The landing legs of a 90 kg drone are 6061 tubes, 40 mm outside with a 2 mm wall. A horizontal crossbar, 25 mm tube with a 2.5 mm wall, is welded to each leg part of the way down, at 76 degrees to the leg's axis. Design the reinforcement for that joint.

- It goes onto the straight leg from its end, before welding.
- A landing at 3 g bends the leg by about 110 N m at the joint; the bar also brings 280 N from the slung load.
- Welding softens the leg's alloy, and the joint isn't heat-treated afterwards.
- Measured along the leg from where the two axes cross, the bar's footprint reaches from 19 mm above to 7 mm below.
- It is painted together with the leg.
- 400 a year.

The bare leg has a section modulus of 2.2 cm³, so 110 N m gives 51 MPa just where welding has softened it. A gusset would stiffen one direction only and add weld ends. A second tube round the leg works in every direction and is just a saw cut.

It is 6061, like both neighbours, so it welds to them. Outside it is 46 mm with a 2.8 mm wall, which leaves a bore of 40.4 that slips over the leg. Together the two walls are 4.8 mm thick and the modulus is 5.7 cm³, so the stress at the bar falls to 19 MPa. The length is 70 mm: 40 above the crossing and 30 below. That keeps the lower end 23 mm from the bar's weld, on the side where the skid bends the leg. There the bare leg still sees about 48 MPa, but without the bar's pull on top. The upper end lies 21 mm past the bar's footprint. At 20 mm above the crossing it would lie only 1 mm past it, and the weld there is about 3 mm wide. So the weld would run over onto the bare leg, which at that place carries nearly the whole 110 N m, about 50 MPa, and the bar's pull as well. Above the longer sleeve the bare leg still sees about 50 MPa, but the bar's weld lies wholly on the double wall. The sawn ends are tumbled.

The part in build123d (millimetres):

```python
"""Leg sleeve. Doubles a leg's wall where the crossbar is welded on."""

from build123d import *

LEG_SLEEVE_D, LEG_SLEEVE_WALL, LEG_SLEEVE = 46, 2.8, (-40, 30)  # down the leg from the crossbar


def make_tube(d, bore, length, start=0):
    with BuildPart() as tube:
        with BuildSketch(Plane.YZ.offset(start)):
            Circle(d / 2)
            Circle(bore / 2, mode=Mode.SUBTRACT)
        extrude(amount=length)
    return tube.part


start, end = LEG_SLEEVE

result = make_tube(LEG_SLEEVE_D, LEG_SLEEVE_D - 2 * LEG_SLEEVE_WALL, end - start, start)
```
